This cap closes the after end of a clear equipment tube that goes 5 m deep in pools, and also holds up to 0.4 bar from inside. The tube is 100 mm outside, bored to 96 mm for 20 mm, and sealed by two 90 x 3 O-rings. Three M4 tie rods on a 110 mm circle clamp the caps. Inside, three M3 rods at 40 mm radius carry the equipment rack; both sets lie at 90, 210 and 330 degrees.

Seen from outside, with the axis as datum, a hose fitting enters at 15.6 across and 26 up. It, an aerial gland and a relief valve all have M8 x 1 threads, 17 to 18 mm long, with 8 x 1 O-rings. A charging jack with an 8 mm body and a nut sits under an M30 x 1 screw plug, 9.5 mm long, with a 30 x 2 O-ring. Charging must be impossible unless the tube is vented. Twenty a year.

Acetal turns cleanly, doesn't corrode and gives good O-ring faces, so the cap is turned from bar and then drilled.

The flange is 120 mm across and 8 thick, enough for the tie rods. The spigot is 95.7 x 18 mm. Its grooves, 91.2 mm across, leave 2.4 mm to the tube, which squeezes the 3 mm cord by 20%.

Plastic threads want length, so the middle is 18 mm thick and the three fittings screw straight into it, over two diameters deep. These three need no nuts behind them. The rack's M3 threads are blind and can't leak.

The jack sits at the bottom of a 14 mm deep well under the plug, in a 4 mm floor that its nut can grip. Eight 6 mm holes surround it, 226 mm² in all. Whoever reaches the jack has already opened the tube to the air.

The part in CadQuery (millimetres):

```python
"""Rear cap."""

import math
import cadquery as cq

CAP_D = 120
CAP_T = 8
SPIGOT_D = 95.7
SPIGOT_L = 18
REAR_HOLLOW_D = 70
GLAND_WALL, REAR_WEB = 4, 18  # the floor that the jack's nut grips; the middle, tapped two diameters deep for the three fittings
CAP_GROOVE_D, CAP_GROOVE_W, CAP_GROOVES = 91.2, 4, (3, 10)  # the 3 mm cord is squeezed 20%
TIE_R = 55
TIE_HOLE = 4.3
ROD_ANGLES = (90, 210, 330)
PORT_THREAD, PORT_CLEAR, PORT_SEAT_D, PORT_SEAT = 8, 8.2, 10.5, 0.8  # M8 x 1 with an 8 x 1 O-ring, squeezed 20%
AERIAL_PORT = (-26, 4)
VALVE_PORT = (-11, 27)
PLUG_AT = (6, -6)
PLUG_THREAD = 30
PLUG_SEAT_D, PLUG_SEAT, PLUG_TAP, PLUG_WELL = 35, 1.6, 11.5, REAR_WEB - GLAND_WALL  # M30 x 1 with a 30 x 2 O-ring, squeezed 20%
VENT_D = 6
VENT_R = 11
VENT_COUNT = 8
RACK_R = 40
RACK_TAP = 10
PUMP_Z = -12
PUMP_H = 46
HOSE_D = 6
HOSE_BEND = 18
HOSE_STOP_L = 2.5
PINCH = 1.6
STOP_POCKET = 5.5
STOP_SEAT = PUMP_H / 2 - STOP_POCKET
ROLLER_D = 10
ROLLER_R = 12
TRACK_R = ROLLER_R + ROLLER_D / 2 + PINCH
HOSE_R = TRACK_R - HOSE_D / 2
HOSE_Z = PUMP_Z + STOP_SEAT + HOSE_STOP_L + HOSE_BEND


def polar(r, angle):
    return r * math.cos(math.radians(angle)), r * math.sin(math.radians(angle))


def cap_blank(web, hollow_d, ports, port_d):
    """An end cap: outer face at z = 0, spigot toward -z."""
    end = -CAP_T - SPIGOT_L
    cap = (
        cq.Workplane("XZ")
        .polyline([(0, 0), (CAP_D / 2 - 0.5, 0), (CAP_D / 2, -0.5), (CAP_D / 2, -CAP_T), (SPIGOT_D / 2, -CAP_T), (SPIGOT_D / 2, end + 1.5),
                   (SPIGOT_D / 2 - 0.8, end), (hollow_d / 2, end), (hollow_d / 2, -web), (0, -web)])
        .close()
        .revolve(360, (0, 0), (0, 1))
    )
    for start in CAP_GROOVES:
        groove = (
            cq.Workplane("XY", origin=(0, 0, -CAP_T - start - CAP_GROOVE_W))
            .circle(CAP_D / 2)
            .circle(CAP_GROOVE_D / 2)
            .extrude(CAP_GROOVE_W)
        )
        cap = cap.cut(groove)
    return (
        cap.copyWorkplane(cq.Workplane("XY"))
        .pushPoints([polar(TIE_R, angle) for angle in ROD_ANGLES])
        .hole(TIE_HOLE, CAP_T)
        .pushPoints(ports)
        .hole(port_d, web)
        .pushPoints(ports)
        .hole(PORT_SEAT_D, PORT_SEAT)
    )


REAR_PORTS = [(HOSE_R, HOSE_Z), AERIAL_PORT, VALVE_PORT]
VENTS = [(PLUG_AT[0] + y, PLUG_AT[1] + z) for y, z in (polar(VENT_R, 360 * k / VENT_COUNT) for k in range(VENT_COUNT))]
RACK_HOLES = [polar(RACK_R, angle) for angle in ROD_ANGLES]

end = -CAP_T - SPIGOT_L
cap = cap_blank(REAR_WEB, REAR_HOLLOW_D, REAR_PORTS, PORT_THREAD)

# Well under the test plug, with the charging jack and a ring of vents in its floor: the battery can't be charged with the tube shut
cap = (
    cap.copyWorkplane(cq.Workplane("XY"))
    .pushPoints([PLUG_AT])
    .hole(PLUG_SEAT_D, PLUG_SEAT)
    .pushPoints([PLUG_AT])
    .hole(PLUG_THREAD, PLUG_TAP)
    .pushPoints([PLUG_AT])
    .hole(PLUG_THREAD - 1, PLUG_WELL)
    .pushPoints([PLUG_AT])
    .hole(PORT_CLEAR, REAR_WEB)
    .pushPoints(VENTS)
    .hole(VENT_D, REAR_WEB)
)

cap = (
    cap.copyWorkplane(cq.Workplane("XY", origin=(0, 0, end)))
    .pushPoints(RACK_HOLES)
    .circle(3 / 2)
    .cutBlind(RACK_TAP)
    .pushPoints(RACK_HOLES)
    .circle(2.5 / 2)
    .cutBlind(RACK_TAP + 2)
)

result = cap
```
